When the machine hangs from its lifting bow, part of the load passes from each top rail into a leaning side post. The piece between them is wanted: 120 a year, the same for left and right.

Datum is the rail's axis, y outward, z up:
- The rail is a 30 mm tube that runs along the machine.
- The post's flat inner face leans 20 degrees. It stands at y = 55.5 at z = -45, and comes inward as it rises. The post ends at z = -14.
- A plate hangs under the rail and fills y = -1 to +5 from the rail downward. It must not be touched.
- The load is 1.8 kN, rail upward against post.
- The piece is welded to the rail and to the post.

The gap is short and the load lies in one plane, so a flat plate set across the machine carries it edgewise. It is laser-cut from 6 mm S235 and needs no fold.

One corner is cut to the rail's 15 mm radius and seats on its lower outer quarter. The inner edge stands at y = 6, which is 1 mm clear of the hanging plate. The outer edge follows the post's 20 degree lean from z = -45 and meets it over the last 31 mm of its height.

The load acts through the rail's axis, about 50 mm from the post at the middle of their joint, so the moment there is 90 Nm. Over 31 mm of 6 mm plate that is 90,000 / 961 = 94 MPa, two fifths of the yield. The plate is symmetrical through its thickness, so one cut shape turns over for the other side.

The model, in CadQuery:

```python
"""Post bracket. Ties the side frame's post to the top rail."""

import math
import cadquery as cq

CAGE_D = 30
RAIL_Y = 170
RAIL_Z = 925
SIDE_FOOT = (430, 340)
SIDE_LEAN = 20
PANEL_T = 1.5
FRAME_T = 6


def cos(degrees):
    return math.cos(math.radians(degrees))


def tan(degrees):
    return math.tan(math.radians(degrees))


def frame_y(z):
    """The inner face of the right side frame."""
    return SIDE_FOOT[0] - (z - SIDE_FOOT[1]) * tan(SIDE_LEAN) - (PANEL_T + FRAME_T) / cos(SIDE_LEAN)


def post(z):
    return (frame_y(z) - RAIL_Y, z - RAIL_Z)


cage = cq.Workplane("YZ").circle(CAGE_D / 2).extrude(FRAME_T, both=True)

bracket = (
    cq.Workplane("YZ")
    .polyline([(6, -35), post(RAIL_Z - 45), post(RAIL_Z - 2), (6, -2)])
    .close()
    .extrude(FRAME_T / 2, both=True)
    .cut(cage)
)

result = bracket
```
